Design the adjustable end of a door closer's forearm. Distances are from the elbow's axis.

A round nut, M8 × 1.25, is fixed in the hollow forearm from 130 to 144 mm, and the forearm ends at 145 mm. At the other end, a fork with cheeks 5.4 mm apart swings on a Ø4 rivet through this part. The fitter must be able to set that rivet anywhere from 160 to 235 mm, with the whole nut in use.

The fork's far end wraps round a Ø5 pin, 13 mm beyond the rivet and at right angles to it. Only this part can keep that pin from sliding back toward the rivet when the forearm pushes.

Push and pull reach 890 N. It works indoors and is in plain view. The yearly quantity is 100,000.

The shape is a long thread with a flat eye, so it is headed from C10C wire: the eye is upset and flattened, the thread rolled, and the rivet hole drilled. It is painted to suit its place in view.

From tip to rivet hole is 108 mm, of which 97 mm is M8 thread. That reaches from about 155 to 238 mm with the nut fully engaged. The load is small for the thread: 890 / 32.8 mm² = 27 MPa.

The eye is 5 mm thick, for 0.2 mm of play at each cheek, and 11 mm wide. Its hole is 4.2 mm for the 4 mm rivet. It runs on 10.3 mm past the rivet and ends 0.2 mm short of the 5 mm pin, so a push goes straight from rod to pin. A 4 mm long cone blends the eye into the shank.

The part in OpenSCAD (millimetres):

```openscad
// Rod, along z from its threaded tip, which is set here 112 mm from the elbow's axis.

$fn = 96;

FOREARM_L = 233;
ROD_D = 8;
ROD_PITCH = 1.25;
ROD_START = 112;
EYE_D = 11;
EYE_T = 5;
EYE_REACH = 10.3;
EYE_TAPER = 4;
KNUCKLE_L = 13;
CROSS_RIVET = 4;
RIVET_PLAY = 0.2;

// A solid of revolution about z, from [diameter, z] corners.
module turned(contour) {
    points = concat(
        [[0, contour[0][1]]],
        [for (c = contour) [c[0] / 2, c[1]]],
        [[0, contour[len(contour) - 1][1]]]
    );
    rotate_extrude() polygon(points);
}

ROD_L = FOREARM_L - KNUCKLE_L - ROD_START;  // from the tip to the eye's hole
ROD_BLANK = round(10 * (ROD_D - 0.65 * ROD_PITCH)) / 10;
EYE_START = ROD_L - EYE_D / 2 - EYE_TAPER;
EYE_CONTOUR = [
    [ROD_BLANK, EYE_START],
    [EYE_D, EYE_START + EYE_TAPER],
    [EYE_D, ROD_L + EYE_REACH - 3],
    [EYE_D - 6, ROD_L + EYE_REACH]
];
ROD_THREAD_L = EYE_START - ROD_PITCH;

module rod() {
    turned(concat(
        [[ROD_D, 0], [ROD_D, ROD_THREAD_L], [ROD_BLANK, ROD_THREAD_L]],
        EYE_CONTOUR
    ));
}

module flats() {
    for (side = [-1, 1])
        translate([side * (EYE_T + EYE_D) / 2, 0, EYE_START])
            linear_extrude(ROD_L)
                square([EYE_D, 2 * EYE_D], center = true);
}

module rivet_hole() {
    translate([0, 0, ROD_L])
        rotate([0, 90, 0])
            cylinder(d = CROSS_RIVET + RIVET_PLAY, h = 2 * EYE_D, center = true);
}

difference() {
    rod();
    flats();
    rivet_hole();
}
```
